Design the inner link of a two-link brace that keeps a folding stool open. One end turns on a 7.5 mm rivet at the leg, the other on a 6 mm rivet at the knee, with 116.2 mm between them. The outer link runs on past the knee beside this one and carries a tab that reaches over its upper edge, from the knee to 26 mm along. The tab's underside is 10 mm above the outer link's own centre line. The two must meet when the knee is 1.5 mm below the straight line between the leg pivots, and the contact should be well away from the knee to keep its force low. Pull in the brace reaches 1,070 N. The same piece should serve both ends of the stool: 100,000 a year, protected against damp.

A flat piece can be turned over to serve either end, so this is a plain blank with no bends, 14 mm wide and 2 mm thick. At the leg's 7.7 mm hole, direct pull gives 1,070 / (6.3 × 2) = 85 MPa. The two links pull side by side, which adds bending, so I use S355; a load test must confirm it.

The upper edge is only 7 mm above the centre line, 3 mm short of the tab while the links are in line. Locked, the tab tips down toward this link, which leaves 2.5 mm at 18 mm from the knee and 2.4 mm at 25 mm. A raised land between those two places fills that distance. Being far out, it meets the tab with a long lever and so a small force.

When locked, the two links are about 1.5° out of line. The land slopes by the same angle, so the tab lies flat on it and not on a corner. The link is pierced and blanked, tumbled, and painted black; the holes have 0.2 mm of play.

The part in CadQuery (millimetres):

```python
"""Plain link. From the pivot on the leg, at the origin, along +y to the knee. Fitted, the land is uppermost."""

from math import atan2, cos, degrees, hypot, radians, sin, tan
import cadquery as cq

LEAN, SPLAY = 20, 4  # slope of the legs: along the brace, and toward the stool's ends
LEG_Y = 78  # middle of a leg's top
BRACE_AT = 112
LINK_W = 14
LINK_T = 2
TAB_UNDER = 10
LAND_FROM, LAND_TO = 18, 25  # raised edge of the plain link, under the tab
KNEE_DROP = 1.5  # past centre: a push on the legs presses the tab on its stop; against a pull, friction in the knee holds it there
PIVOT_D = 6
BRACE_D = 7.5
PLAY = 0.2
BRACE_Y = -LEG_Y - BRACE_AT * cos(radians(SPLAY)) * sin(radians(LEAN))
LINK_L = hypot(BRACE_Y, KNEE_DROP)
SAG = degrees(atan2(KNEE_DROP, -BRACE_Y))
LAND_TOP = [(LINK_L - at, at * tan(radians(2 * SAG)) - TAB_UNDER) for at in (LAND_FROM, LAND_TO)]
LAND = [(LINK_L - LAND_FROM + LINK_T, -LINK_W / 2), *LAND_TOP, (LINK_L - LAND_TO - LINK_T, -LINK_W / 2)]

bar = (
    cq.Workplane("YZ")
    .moveTo(0, -LINK_W / 2)
    .lineTo(*LAND[3])
    .lineTo(*LAND[2])
    .lineTo(*LAND[1])
    .lineTo(*LAND[0])
    .lineTo(LINK_L, -LINK_W / 2)
    .threePointArc((LINK_L + LINK_W / 2, 0), (LINK_L, LINK_W / 2))
    .lineTo(0, LINK_W / 2)
    .threePointArc((-LINK_W / 2, 0), (0, -LINK_W / 2))
    .close()
    .extrude(LINK_T)
    .edges("|X")
    .filter(lambda e: 1 < e.Center().y < LINK_L - 1)
    .fillet(LINK_T)
)
brace_hole = cq.Workplane("YZ").circle((BRACE_D + PLAY) / 2).extrude(LINK_T)
pivot_hole = cq.Workplane("YZ").moveTo(LINK_L, 0).circle((PIVOT_D + PLAY) / 2).extrude(LINK_T)
link = bar.cut(brace_hole).cut(pivot_hole)

result = link
```
